The upper shell of a drone's rotor arm carries the motor. Datum: the rotor axis at its motor seat; x outward along the arm, z up.

- Motor: 31 mm foot; three M2.5 threads on a 16 mm circle, the first on +x; leads through 5.5 mm at x = -10.5. Its shaft end and 7 mm clip reach 2 below the seat.
- Lift 16 N, torque 0.3 N m.
- Lower shell: meets it at z = -9.5 between x = -7.5 and -13.5, then falls inward at 22.5° to the body's upright side, which lies 176 from the axis and faces 35° from +x toward +y. Its screw seats lie at (-161.1, -10.5, -71.7), (-174.9, 10, -77.4) and (-150.9, -5.5, -67.5).
- A 7.5 mm cable grommet sits on that joint at the body.
- An antenna fin, about 15 x 6.5, stands at x = -95; its cable enters the arm.
- Lamp board and pod cover: screws at (5.5, ±9), seat z = -10.5. The cover comes off, and meets the shell at z = -9.5 from x = -7.5 outward.
- A self-adhesive, water-repellent mesh, 8 x 7, goes inside the pod's outer wall, over its vent.

Rain reaches all of it, and the pod must breathe. 20,000 a year.

Stiffness matters most here, because a soft arm lets the rotor shake. I choose 30% glass-filled nylon, injection moulded in 1.7 mm walls, and make the shell one half of a closed tube. The joint runs near the neutral axis, so the adhesive sees mainly shear.

The slot for the fin cuts through the roof and is the weak section of the slender tube. There the moment is 16 N x 95 mm = 1.5 N m, which gives about 7 MPa with both shells bonded. That is low for this nylon.

The motor seat is 2 mm thick, with three clearance holes, a 9 mm hole for shaft end and clip, and one for the leads. At the body the arm flares and its end wall grows to 3.2. The grommet's hole is shared between the shells, so it needs no slide in the mould. Bosses under the shell take thread-forming screws from below. A 3 mm slot in the pod's outer side lets it breathe through the mesh.

CAD program (FreeCAD, mm):

```python
"""Front left arm top. The rotor axis is at x = y = 0, but the motor seat, the brief's z = 0, lies at z = 164 here."""

import math
import FreeCAD as App
import Part
from FreeCAD import Vector

SIDES = (1, -1)
DRAFT = 0.7
PILOT = 1.7
CLEAR_25 = 2.8
BOSS = 4.2
HALF_WIDTH = 47
ARM_X, ARM_Y, ROOT_Y = 191.5, -171, -70
ROOT_Z, ROOT_GAP = 87, 0.05
ARM_WALL, ROOT_WALL = 1.7, 3.2
ARM_TIP, ARM_BASE = (8, 7.2, 7.8), (9.6, 8.2, 10.8)  # half width, height above and depth below the seam
ARM_FLARE, FLARE_RUN = (10.5, 1.8, 12.5), 12  # what the shoulder adds to these, and how fast it dies away
NECK = [(56, 0, 0), (46, 0, 0), (38, 0, 0), (31, 0.1, 0.1), (25, 0.5, 0.6), (21, 1.1, 1.4), (17.5, 1.8, 2), (14, 2.6, 1.6),
        (11, 3.4, 0.4)]  # blend into the pod: from the rotor axis, added half width and height
POD_D, POD_TOP, POD_SEAM, POD_BOTTOM, POD_KINK = 33, 164, 154.5, 146, -13.5
SHOULDER_SCREWS = [(7, 10.5), (5.5, -10), (21, 5.5)]  # along the arm from 2 mm off the body, and across it
POD_SCREWS = [(5.5, s * 9) for s in SIDES]
GROMMET_D = 7.5
FIN_FROM_POD = 95
FIN_H = 19
FIN_SLOPE = 23
LAMP_BOARD_Z = 152.5
LAMP_BOARD_T = 1
BELL_D = 31
MOTOR_PCD = 16
LEAD_R = 10.5
LEAD_HOLE = 5.5

ARM_HEADING = math.atan2(ARM_Y - ROOT_Y, ARM_X - HALF_WIDTH)
ARM_LENGTH = math.hypot(ARM_Y - ROOT_Y, ARM_X - HALF_WIDTH)
ARM_SLOPE = (POD_SEAM - ROOT_Z) / (ARM_LENGTH + POD_KINK)

# The aircraft's axes, as the left arm sees them.
BODY_IN_ARM = App.Placement(Vector(ARM_X, ARM_Y, 0), App.Rotation(Vector(0, 0, 1), math.degrees(ARM_HEADING))).inverse()


def pad(x, y, width, length, r=0):
    """An outline is a list of corners (u, v, radius), anticlockwise."""
    x0, x1, y0, y1 = x - width / 2, x + width / 2, y - length / 2, y + length / 2
    return [(x0, y0, r), (x1, y0, r), (x1, y1, r), (x0, y1, r)]


def outline(corners):
    points = [Vector(u, v, 0) for u, v, _ in corners]
    ends = []
    for k, point in enumerate(points):
        r = corners[k][2]
        a = (point - points[k - 1]).normalize()
        b = (points[(k + 1) % len(points)] - point).normalize()
        turn = a.getAngle(b)
        back = r * math.tan(turn / 2)
        crown = point + (b - a).normalize() * (r / math.cos(turn / 2) - r) if r else None
        ends.append((point - a * back, crown, point + b * back))
    edges = []
    for (start, crown, end), following in zip(ends, ends[1:] + ends[:1]):
        if crown is not None:
            edges.append(Part.Arc(start, crown, end).toShape())
        edges.append(Part.LineSegment(end, following[0]).toShape())
    return Part.Wire(edges)


def lean(height, angle=DRAFT):
    return abs(height) * math.tan(math.radians(angle))


def pins(places, d, z0, z1, draft=DRAFT):
    """Bosses or core pins, d across at z0 and narrowing toward z1."""
    cone = Part.makeCone(d / 2, d / 2 - lean(z1 - z0, draft), z1 - z0)
    cone.rotate(Vector(0, 0, 0), Vector(0, 0, 1), 37)
    return [cone.translated(Vector(u, v, z0)) for u, v in places]


def slab(at):
    """All above the plane of a placement."""
    return Part.makeBox(700, 700, 300, Vector(-350, -350, 0)).transformed(at.toMatrix())


def polar(r, angles):
    return [(r * math.cos(math.radians(a)), r * math.sin(math.radians(a))) for a in angles]


def seam_z(x):
    return POD_SEAM + ARM_SLOPE * min(x - POD_KINK, 0)


def arm_point(run, across):
    """Sections lie along the body's side at the root, and swing square to the arm further out."""
    skew = math.tan(ARM_HEADING) * max(1 - max(run, 0) / 110, 0) ** 2
    return run - ARM_LENGTH + skew * across, across


def arm_section(run, wall, wider=0, higher=0):
    flare, along = math.exp(-run / FLARE_RUN), run / ARM_LENGTH
    half, up, down = [base + (tip - base) * along + extra * flare - wall * math.hypot(1, extra * flare / FLARE_RUN + rise)
                      for tip, base, extra, rise in zip(ARM_TIP, ARM_BASE, ARM_FLARE, (0, -ARM_SLOPE, ARM_SLOPE))]
    edges = []
    for high, keeled in ((up + higher, 0), (-down, 0.7 * flare)):
        side = [(1, 0), (0.96 - 0.08 * keeled, 1 - 0.5 * keeled), (0.5 - 0.3 * keeled, 1.1 + 0.25 * keeled)]
        points = []
        for v, w in side + [(-v, w) for v, w in reversed(side)]:
            x, y = arm_point(run, math.copysign(half + wider, high) * v)
            points.append(Vector(x, y, POD_SEAM + ARM_SLOPE * (x - POD_KINK) + high * w + 0.3))
        curve = Part.BezierCurve()
        curve.setPoles(points)
        edges.append(curve.toShape())
    return Part.Wire(edges)


def pod_skin(wall=0):
    profile = outline([(0, POD_BOTTOM + wall, 0), (POD_D / 2 - 0.3 - wall, POD_BOTTOM + wall, 6 - wall),
                       (POD_D / 2 - wall, POD_SEAM, 0), (BELL_D / 2 + 0.2 - wall, POD_TOP - 1.2 * wall, 0),
                       (0, POD_TOP - 1.2 * wall, 0)])
    profile.rotate(Vector(0, 0, 0), Vector(1, 0, 0), 90)
    return Part.Face(profile).revolve(Vector(0, 0, 0), Vector(0, 0, 1), 360)


def arm_skin(wall=0):
    """Shoulder, tube and motor pod, or the room inside them."""
    tube = [arm_section(run, wall) for run in (-1, 3, 8, 15, 24, 36, 50, 65, 80, 95)]
    neck = [arm_section(ARM_LENGTH - back + wall / 2, wall, *blend) for back, *blend in NECK]
    return Part.makeLoft(tube + neck, True, False, False, 8).fuse(pod_skin(wall)).removeSplitter()


def above_seam():
    """All that lies above the seam between the halves."""
    line = [Vector(x, -120, seam_z(x)) for x in (-280, POD_KINK, 80)]
    top = [Vector(80, -120, POD_SEAM + 200), Vector(-280, -120, POD_SEAM + 200)]
    return Part.Face(Part.makePolygon(line + top + line[:1])).extrude(Vector(0, 240, 0))


def outboard(wall=0):
    """All that lies beyond the arm's drafted root face."""
    face = App.Placement(Vector(HALF_WIDTH + ROOT_GAP + lean(6) + wall, 0, ROOT_Z), App.Rotation(Vector(0, 1, 0), 90 + DRAFT))
    return slab(BODY_IN_ARM * face)


def arm_screws():
    """Where the halves are screwed together: x, y, and the height at which their bosses meet."""
    forward = math.copysign(1, ARM_HEADING)
    places = [arm_point(run + 2, forward * across) for run, across in SHOULDER_SCREWS]
    return [(x, y, seam_z(x) - 1) for x, y in places]


def grommet_hole():
    place = App.Placement(Vector(HALF_WIDTH + ROOT_GAP + lean(6), ROOT_Y, ROOT_Z - 0.3), App.Rotation(Vector(0, 1, 0), 90))
    hole = Part.makeCylinder(GROMMET_D / 2, ROOT_WALL + 1.5, Vector(0, 0, -1))
    return hole.transformed((BODY_IN_ARM * place).toMatrix())


def fin_skin(wall=0, foot=-9):
    def level(z):
        chord, thick = 15 - 0.42 * z - 2 * wall, 6.4 - 0.12 * z - 2 * wall
        return outline(pad(0.05 * z, 0, chord, thick, 0.42 * thick)).translated(Vector(0, 0, z))

    return Part.makeLoft([level(foot), level(FIN_H - 1.5 * wall)], True, True)


def fin_foot(z):
    """All above a plane that slopes as the arms do."""
    return slab(App.Placement(Vector(0, 0, z), App.Rotation(Vector(0, 1, 0), -FIN_SLOPE)))


def fin_socket():
    x = -FIN_FROM_POD
    return fin_skin(-0.05).common(fin_foot(-4)).translated(Vector(x, 0, seam_z(x) + ARM_TIP[1] + 1))


def vent():
    profile = outline([(-1.5, POD_SEAM - 1, 0), (1.5, POD_SEAM - 1, 0), (1.2, POD_SEAM + 6, 1), (-1.2, POD_SEAM + 6, 1)])
    across_x = App.Placement(Vector(13, 0, 0), App.Rotation(Vector(1, 1, 1), 120))
    return Part.Face(profile.transformed(across_x.toMatrix())).extrude(Vector(5, 0, 0))


def arm_top():
    screws = arm_screws()

    room = arm_skin(ARM_WALL).common(outboard(ROOT_WALL))
    room = room.cut([boss for x, y, z in screws for boss in pins([(x, y)], BOSS, z - 3, z + 16, -DRAFT)])

    arm = arm_skin().cut(room).common(above_seam().common(outboard()))
    bosses = [boss for x, y, z in screws for boss in pins([(x, y)], BOSS - 0.2, z, z + 3, -DRAFT)]
    bosses += pins(POD_SCREWS, BOSS, LAMP_BOARD_Z + LAMP_BOARD_T, POD_TOP - 1, -DRAFT)
    arm = arm.fuse(bosses).removeSplitter()

    return arm.cut([*[hole for x, y, z in screws for hole in pins([(x, y)], PILOT, z - 0.1, z + 5.1)],
                    *pins(POD_SCREWS, PILOT, LAMP_BOARD_Z, POD_TOP - 3),
                    *pins(polar(MOTOR_PCD / 2, (0, 120, 240)), CLEAR_25, POD_TOP - 2.5, POD_TOP + 1),
                    *pins([(0, 0)], 9, POD_TOP - 2.5, POD_TOP + 1),
                    *pins([(-LEAD_R, 0)], LEAD_HOLE + 0.5, POD_TOP - 2.5, POD_TOP + 1),
                    fin_socket(),
                    grommet_hole(),
                    vent()])


result = arm_top()
Part.show(result)
```
